One push button switches a cheap household robot on and off. Heights are from the top face of the panel it stands in.

- Panel: 1.8 mm thick, with an 18 mm round hole.
- Below it, a well 19.8 mm across has its floor at −6.3, with a 17 mm opening in that floor.
- On the same axis stands a latching switch. Its square stem, 3.3 mm, ends at −17.9 and travels 2.5 mm. The switch is soldered to a board that may be pushed down by 0.5 mm at most.
- A small lamp sits on the board 7 mm behind the axis, and its light must show.
- The button must not fall out or turn, and must be recognisable as the power switch without printing.
- It is fitted from above before the panel goes on, 100,000 times a year.

A moulded ABS cap can carry its sign, its stalk and its stop in one piece. The cap is 17.4 mm across, which leaves 0.3 mm all round in the panel's hole, and it stands 0.7 mm proud with a dished face for the finger.

A hollow stalk reaches down to the switch and presses over the square stem for 1.6 mm, with 0.04 mm of interference. The square also stops the cap from turning. The stalk's 2.4 mm core thins the section, but its wall is still 2.1 mm at the root, under a face of only 1.4 mm; about 0.9 mm would be safe. A faint ring of sink will show in the face, so the mould needs a matt, spark-eroded surface there to mask it.

A flange 19 mm across stays under the panel and holds the button in. Pressed hard, it lands on the well's floor after 3 mm, half a millimetre past the switch's travel, so the board gives no more than that. The power sign is sunk into the face, and a slot 3.4 by 1.1 mm stands over the lamp. An open slot isn't enough: the lamp lies 29 mm below the face, so its direct light would leave only within about 3° of straight up, and nobody beside the robot would see it. So a clear acrylic light guide, moulded as a piece of its own, stands in the slot. It is 3.3 by 1 mm with round ends, 26.1 mm long, and matt on top to scatter the light sideways. It ends 5 mm above the board, and still 2 mm above it when the button is pressed hard, which clears a chip lamp 1 mm high.

In the face alone, 1.9 mm deep at the slot, the guide's 0.1 mm of play would let its foot lean 1.3 mm off the lamp. A collar under the face makes the slot 3.9 mm deep and halves that. The guide is glued in while the cap lies face down on a flat plate, which sets its height. It gets only a drop of thick glue at each round end, because glue all round would lead the light away into the ABS.

The model, in build123d:

```python
"""Button. Heights are from the ground under the robot; the panel's top face is at TOP."""

import math
from build123d import *

WALL = 1.8
DRAFT = 1  # degrees, on walls
LEAST_DRAFT = 0.6  # degrees, on posts
TOP = 56
BUTTON_D = 18
BUTTON_DISH = 0.6
BUTTON_FLANGE = TOP - WALL - 1.5  # its underside
BOARD_Z, BOARD_T = 24, 1.6
BOARD_TOP = BOARD_Z + BOARD_T
LAMP_Y = -7  # behind the switch
SWITCH_OUT = 12.5
SWITCH_STEM = 3.3
UP = (Align.CENTER, Align.CENTER, Align.MIN)
CUT = Mode.SUBTRACT
MIDDLE = ((0, 0),)


def slope(degrees=DRAFT):
    return math.tan(math.radians(degrees))


def post(d, tip, root, places=MIDDLE, mode=Mode.ADD, draft=LEAST_DRAFT):
    """A round boss or core pin that is d across at height tip and widens toward height root."""
    h = abs(root - tip)
    radii = (d / 2, d / 2 + h * slope(draft))[::1 if tip < root else -1]
    with Locations(*[(x, y, min(tip, root)) for x, y in places]):
        if draft:
            Cone(*radii, h, align=UP, mode=mode)
        else:
            Cylinder(d / 2, h, align=UP, mode=mode)


def block(sketch, wide, narrow, mode=Mode.ADD, draft=DRAFT):
    """The sketch, laid at height wide and extruded with draft to height narrow."""
    for face in sketch.faces():
        face = face.moved(Location((0, 0, wide)))
        facing = face if (face.normal_at().Z > 0) == (narrow > wide) else -face
        extrude(facing, abs(narrow - wide), taper=draft, mode=mode)


def prism(sketch, z0, z1, mode=Mode.ADD):
    block(sketch, z0, z1, mode, 0)


def turned(points, mode=Mode.ADD, rounds=(), at=(0, 0)):
    """A section of (radius, height) points, revolved; rounds: (point number, radius)."""
    with BuildSketch(Plane.XZ) as section:
        Polygon(*points, align=None)
        for k, r in rounds:
            fillet(section.vertices().sort_by_distance((*points[k], 0))[0], r)
    revolve(section.sketch.moved(Location(at)).faces(), Axis((*at, 0), (0, 0, 1)), mode=mode)


def rounded(w, h, r, places=MIDDLE):
    with BuildSketch() as plan:
        with Locations(*places):
            RectangleRounded(w, h, r) if r else Rectangle(w, h)
    return plan.sketch


def stadium(length, width, at=(0, 0), angle=0):
    with BuildSketch() as plan:
        with Locations(at):
            SlotOverall(length, width, rotation=angle)
    return plan.sketch


with BuildPart() as button:
    r, rim, under, flange = BUTTON_D / 2 - 0.3, TOP + 0.7, TOP - 1.3, BUTTON_FLANGE + 1.1
    turned([(0, under), (r - 1.4, under), (r - 1.3, BUTTON_FLANGE), (r + 0.8, BUTTON_FLANGE), (r + 0.8, flange), (r, flange), (r - 0.05, rim), (0, rim)], rounds=((6, 0.7),))
    with BuildSketch(Plane.XZ):  # dished face
        with BuildLine():
            TangentArc((0, rim - BUTTON_DISH), (r - 1.2, rim), tangent=(1, 0))
            Polyline((r - 1.2, rim), (0, rim), (0, rim - BUTTON_DISH))
        make_face()
    revolve(axis=Axis.Z, mode=CUT)
    seat = BOARD_TOP + SWITCH_OUT
    post(6.2, seat - 1.6, under)
    post(2.4, under, seat, mode=CUT)
    prism(rounded(SWITCH_STEM - 0.04, SWITCH_STEM - 0.04, 0), seat - 1.6, seat, CUT)
    with BuildSketch(Plane.XY.offset(rim)):  # sunk power sign
        SlotArc(Edge.make_circle(5, start_angle=130, end_angle=410), 0.8)
        with Locations((0, 3)):
            SlotOverall(6.8, 0.8, rotation=90)
    extrude(amount=-BUTTON_DISH - 0.3, mode=CUT)
    block(stadium(5, 2.7, (0, LAMP_Y + 0.4)), under, BUTTON_FLANGE)  # collar that holds the light guide upright
    prism(stadium(3.4, 1.1, (0, LAMP_Y + 0.4)), BUTTON_FLANGE, rim, CUT)  # slot over the lamp, for the guide of 3.3 x 1

result = button.part
```
